- A panel that sets a bright accent on the back of a black pocket drone. It sees thumbs and pocket fluff, no working load.
- Datum: table under the aircraft's middle; x aft, y right, z up, mm.
- It lies in a recess 0.8 deep with corners at (−5.6, ±6.3), (−17, ±7.1), (−2, ±13.2), (28, ±16.4) and (55, ±14.3).
- The back round the recess is domed: crown z 31.0, 31.3, 30.7 and 29.0 at x −4, 20, 32 and 44, falling to 26.8 at y ±18.5 (x −4) and 24.7 at y ±23 (x 32).
- Four holes, 1.75 across through a 1.2 wall, at (3, ±9) and (31, ±11.5).
- It must leave free a button opening 10.8 across at x 30, whose 4.6 wide slot runs aft to x 39.6.
- 100,000 a year.

The panel is ABS moulded in silver, 1.0 mm thick, and follows the dome on both faces. With 0.05 left under it for cement, it stands 0.25 proud of the back.

Its outer edge keeps 0.1 inside the recess. From x 23.3 aft it splits into two legs, 13 mm apart, which pass the button's opening with at least 1.1 mm to spare on each side. The legs end by x 46.8.

Four 1.6 mm pegs place it in the 1.75 holes, and the difference leaves room for cement. They reach just through the wall. With nothing to carry, it needs no clips or screws.

CAD program (CadQuery, mm):

```python
"""Top trim."""

import math
import cadquery as cq

DOME_HALF = 30
DOME = [  # x, height of the crown, the crease's y and height, height at DOME_HALF
    (-76, 16.7, 3, 16.66, 13.2), (-64, 21.1, 3, 21.06, 17.7), (-52, 24.6, 4, 24.54, 21.1), (-40, 27.2, 7.5, 26.8, 21.2),
    (-28, 29.1, 12, 27.8, 21.0), (-16, 30.3, 16, 27.6, 21.0), (-4, 31.0, 18.5, 26.8, 21.0), (8, 31.3, 20.3, 25.9, 21.3),
    (20, 31.3, 21.8, 25.1, 21.7), (32, 30.7, 23, 24.7, 22.3), (44, 29.0, 22.3, 24.8, 23.0), (56, 26.0, 18, 23.9, 21.8),
    (68, 21.6, 9, 21.0, 17.4), (80, 16.0, 3, 15.9, 11.0)]
FIELD_PLAN = [(-5.6, 6.3, 1.5), (-17, 7.1, 0.5), (-2, 13.2, 40), (28, 16.4, 120), (55, 14.3, 80), (72, 10, 0)]  # sunk middle of the back
FIELD_DEPTH = 0.8
TRIM_THICK, TRIM_GAP = 1.0, 0.05
TOP_TRIM_PLAN = [(-20, 17, 0), (41, 17, 14), (46.8, 6.5, 0.6), (23.3, 6.5, 3)]
TRIM_PEG, TRIM_PEG_LENGTH = 1.6, 1.4
TOP_TRIM_PEGS = [(x, side * y) for x, y in ((3, 9), (31, 11.5)) for side in (1, -1)]


def both_sides(half):
    return [*half, *[(x, -y, r) for x, y, r in half[::-1] if y]]


def outline(corners, grow=0):
    """The closed outline with rounded corners, moved outward by grow."""
    points = [cq.Vector(x, y, 0) for x, y, _ in corners]
    radii = [r for _, _, r in corners]
    if sum(a.cross(b).z for a, b in zip(points, points[1:] + points[:1])) < 0:
        points, radii = points[::-1], radii[::-1]
    bends = []
    for before, point, after, radius in zip(points[-1:] + points, points, points[1:] + points[:1], radii):
        a, b = (point - before).normalized(), (after - point).normalized()
        turn = math.atan2(a.cross(b).z, a.dot(b))
        point = point + cq.Vector(a.y + b.y, -a.x - b.x, 0) * (grow / (1 + a.dot(b)))
        radius = max(radius + math.copysign(1, turn) * grow, 0) if radius else 0
        run = radius * math.tan(abs(turn) / 2)
        crest = point + (b - a).normalized() * (radius / math.cos(turn / 2) - radius) if radius else None
        bends.append((point - a * run, crest, point + b * run))
    last = bends[-1][2]
    wire = cq.Workplane("XY").moveTo(last.x, last.y)
    for start, crest, end in bends:
        if (start - last).Length > 1e-6:
            wire = wire.lineTo(start.x, start.y)
        if crest is not None:
            wire = wire.threePointArc((crest.x, crest.y), (end.x, end.y))
        last = end
    return wire.close()


def dome_section(x, crown, crease_y, crease_z, rim_z):
    """A section of the back: a flank, the middle between the creases, and the other flank, closed at the ground."""
    bulge = (crown - rim_z) * (1 - crease_y / DOME_HALF) ** 2 / 2
    flank = [(crease_y, crease_z), ((crease_y + DOME_HALF) / 2, (crease_z + rim_z) / 2 + bulge), (DOME_HALF, rim_z)]
    return (
        cq.Workplane("YZ", origin=(x, 0, 0))
        .bezier([(-y, z) for y, z in flank[::-1]])
        .bezier([(-crease_y, crease_z), (0, 2 * crown - crease_z), flank[0]])
        .bezier(flank)
        .lineTo(DOME_HALF, 0)
        .lineTo(-DOME_HALF, 0)
        .close()
        .val()
    )


# The solid under the back's surface
dome = cq.Solid.makeLoft([dome_section(*section) for section in DOME])


def lowered_dome(drop):
    return dome.translate(cq.Vector(0, 0, -drop))


def dome_height(x, y):
    line = cq.Edge.makeLine(cq.Vector(x, y, 1), cq.Vector(x, y, 40))
    return max(vertex.Z for vertex in line.intersect(dome).Vertices())


def trim(plan, seat, pegs):
    """A thin panel that lies on the dome, seat below its surface."""
    panel = plan.cut(lowered_dome(seat - TRIM_GAP)).intersect(
        cq.Workplane(obj=lowered_dome(seat - TRIM_GAP - TRIM_THICK))
    )
    for x, y in pegs:
        peg = (
            cq.Workplane("XY", origin=(x, y, dome_height(x, y) - seat + TRIM_THICK / 2))
            .circle(TRIM_PEG / 2)
            .extrude(-(TRIM_PEG_LENGTH + TRIM_THICK / 2))
        )
        panel = panel.union(peg)
    return panel


plan = outline(both_sides(FIELD_PLAN), -0.1).extrude(40).intersect(outline(both_sides(TOP_TRIM_PLAN)).extrude(40))

result = trim(plan, FIELD_DEPTH, TOP_TRIM_PEGS)
```
